- Chassis plate of a self-driving floor scrubber; 2,000 a year.
- Datum: middle of the drive axle, x sideways, y rearward. Points repeat at −x.
- Drive wheels, 160 × 50, rise through the plate's level at x 195 to 245, reaching from y −57 to 55 at full bump.
- M6 screws from below, heads down, with no access above: wheel brackets at x 139 and 169, y 82 and 108; lift hanger at x 75, y −58 and 30; castor tray at x 181, y 178 and 242.
- A battery, 292 × 120, rises through at (0, 202).
- Three lift actuators pass at y −150, −68 and 115, between x −14 and 46 (not mirrored).
- The castors push up with 400 N in all, at y 236: driving forward, their wheels trail 24 mm behind the swivels at y 212.
- Room inside the covers: x ±253, y −314 to 286, with rounded corners.
- Damp, with detergent.

The plate has to take M6 screws from below where no nut can be held, so the threads are cut in the plate itself. At 6 mm they are one diameter long, and that sets the thickness.

S355 is ample for the bending. Each side strip beside the battery opening is about 90 mm wide. Half the castor force, 200 N, acts 95 mm behind the front of that opening, so the stress is 200 × 95 / (90 × 6²/6) = 35 MPa.

The plate is laser-cut flat, with no bends, and powder-coated with the threads masked. The wheel notches run to y ±62 and in to x 192, which leaves at least 5 mm and 3 mm round the tyre at full bump. The battery opening is 0.8 mm larger on each side than the pack. The three actuator slots run from x −17 to 50. Outer corners have an 8 mm radius.

CAD program (CadQuery, mm):

```python
"""Base plate. z is up from the floor; the drive axle lies at z 80."""

import math
import cadquery as cq


def both_sides(corners):
    """A symmetric outline from its half at +x."""
    return [*corners, *((-x, y) for x, y in corners[::-1] if x)]


BASE_Z, BASE_T = 146, 6  # underside of the base plate
PANEL_TABS = [(-109, 234), (103, 234)]  # y and x of the screws under the base plate
BUMPER_BOSSES = [(s * x, y, s * turn) for x, y, turn in ((105, -321, 8), (219, -278, 42)) for s in (1, -1)]  # x, y, way of the bracket
CLEAR = {3: 3.4, 4: 4.5, 5: 5.5, 6: 6.6, 8: 9}  # clearance holes
BASE_EDGE = [(80, -228), (80, -294), (118, -294), (118, -228), (168, -228), (168, -262), (184, -268), (222, -226), (245, -150), (246, -62), (192, -62), (192, 62), (246, 62), (246, 125), (234, 195), (204, 243), (150, 270), (0, 279)]
ARM_X = (122, 186)
SPRING_Y = -28
ARM_MID = sum(ARM_X) / 2
BRACKET_SCREWS = [(ARM_MID + x, y) for x in (-15, 15) for y in (82, 108)]
HANGER_T = 3
HANGER_SCREWS = [(s * 75, y) for y in (-58, 30) for s in (1, -1)]
DECK_TOP, DECK_TOWER_Y = 72, -150
MOP_TOWER_Y = 115
SQUEEGEE_LUG_Y = -68
RAIL_TOP = 47
PRESS_X = -53
PRESSES = {"deck": (DECK_TOWER_Y, DECK_TOP + HANGER_T, BASE_Z), "squeegee": (-58, RAIL_TOP + HANGER_T, BASE_Z - HANGER_T)}  # y, and the faces that the two seats lie on
SPINE_SCREWS = [(-22, y) for y in (-108, -20, 70)]
BATTERY = (292, 120, 130)
BATTERY_Y = 202
BAY_SCREWS = [(s * 181, y) for y in (178, 242) for s in (1, -1)]
STRAP_SCREW_X = 164
CRADLE_SCREWS = [(s * 194, y) for y in (-135, -90, 135, 158) for s in (1, -1)]
MAST_SCREWS = [(x, -205) for x in (-135, -55, 55, 135)]
BRACKET_REACH = 43
HOSE_WAY = (-90, -69)
SPILL_WAYS = [(s * 222, -130) for s in (1, -1)]
SUCTION_X = 142
FAN_AT = (104, 45)
FAN_LUG_R = 72
EXHAUST = (78, -146)
FAN_LUGS = [(FAN_AT[0] + FAN_LUG_R * math.cos(math.radians(a)), FAN_AT[1] + FAN_LUG_R * math.sin(math.radians(a))) for a in (90, 210, 330)]
UNITS = {"wheel driver": ((-88, 5), [(a * 32, b * 46) for a in (1, -1) for b in (1, -1)]), "pump": ((-85, 100), [(-20, -26), (20, 26)]),
         "valve": ((-157, 44), [(-17, 0), (17, 0)]), "contactor": ((-56, -112), [(0, -28), (0, 28)]), "fuse": ((-146, -104), [(0, -43), (0, 43)]),
         "charge diode": ((-105, -183), [(-18, 0), (18, 0)]), "speaker": ((-190, -176), [(a * 18, b * 18) for a in (1, -1) for b in (1, -1)])}
WAYS = {"wheel": (176, -10), "deck": (140, -168), "water": (-66, -181)}  # cable and tube holes in the base plate
BASE_WAYS, BASE_WAY_D, HOSE_WAY_D = [(s * x, y) for x, y in WAYS.values() for s in (1, -1)], 18, 42


def unit_screws(name):
    (x, y), places = UNITS[name]
    return [(x + a, y + b) for a, b in places]


def bracket_screw(x, y, turn):
    """Where the bumper bracket under the boss at x, y is screwed to the base plate."""
    return x - BRACKET_REACH * math.sin(math.radians(turn)), y + BRACKET_REACH * math.cos(math.radians(turn))


def span(x, y, r, corners="|Z"):
    """A block as thick as the base plate between the given pairs of coordinates, with rounded corners."""
    return (
        cq.Workplane("XY", origin=(sum(x) / 2, sum(y) / 2, BASE_Z))
        .rect(x[1] - x[0], y[1] - y[0])
        .extrude(BASE_T)
        .edges(corners)
        .fillet(r)
    )


edge = both_sides(BASE_EDGE)
outline = cq.Sketch().polygon([*edge, edge[0]]).vertices().fillet(8)
plate = cq.Workplane("XY", origin=(0, 0, BASE_Z)).placeSketch(outline).extrude(BASE_T)

bay_x, bay_y = BATTERY[0] / 2 + 0.8, BATTERY[1] / 2 + 0.8
plate = plate.cut(span((-bay_x, bay_x), (BATTERY_Y - bay_y, BATTERY_Y + bay_y), 3))
for s in (1, -1):
    plate = plate.cut(span(sorted((s * 86, s * 116)), (-172, -80), 5))  # the deck's upper links rise into these
plate = (
    plate
    .cut(span((EXHAUST[0] - 16, 100), (EXHAUST[1] - 16, EXHAUST[1] + 16), 15, "|Z and <X"))
    .cut(span((-17, 50), (DECK_TOWER_Y - 19, DECK_TOWER_Y + 19), 15))
    .cut(span((-17, 50), (SQUEEGEE_LUG_Y - 20, SQUEEGEE_LUG_Y + 28), 15))
    .cut(span((-17, 50), (MOP_TOWER_Y - 19, MOP_TOWER_Y + 18), 15))
)

result = (
    plate.faces(">Z").workplane(origin=(0, 0, 0))
    .pushPoints([(s * ARM_MID, SPRING_Y) for s in (1, -1)]).hole(CLEAR[6])
    .pushPoints([(s * x, y) for x, y in BRACKET_SCREWS for s in (1, -1)]).hole(6)
    .pushPoints(BASE_WAYS).hole(BASE_WAY_D)
    .pushPoints([(SUCTION_X, sum(HOSE_WAY) / 2)])
    .slot2D(HOSE_WAY[1] - HOSE_WAY[0] + HOSE_WAY_D, HOSE_WAY_D, 90).cutBlind(-BASE_T)
    .pushPoints(SPILL_WAYS).hole(13)
    .pushPoints([UNITS["speaker"][0]]).hole(34)
    .pushPoints(HANGER_SCREWS + BAY_SCREWS).hole(6)
    .pushPoints(MAST_SCREWS).hole(CLEAR[5])
    .pushPoints(SPINE_SCREWS + CRADLE_SCREWS + [(s * STRAP_SCREW_X, BATTERY_Y) for s in (1, -1)] + [bracket_screw(*b) for b in BUMPER_BOSSES]).hole(5)
    .pushPoints([p for name in UNITS for p in unit_screws(name)] + FAN_LUGS + [(s * x, y) for y, x in PANEL_TABS for s in (1, -1)]).hole(4)
    .pushPoints([(PRESS_X, y) for y, _, _ in PRESSES.values()]).hole(5)
)
```
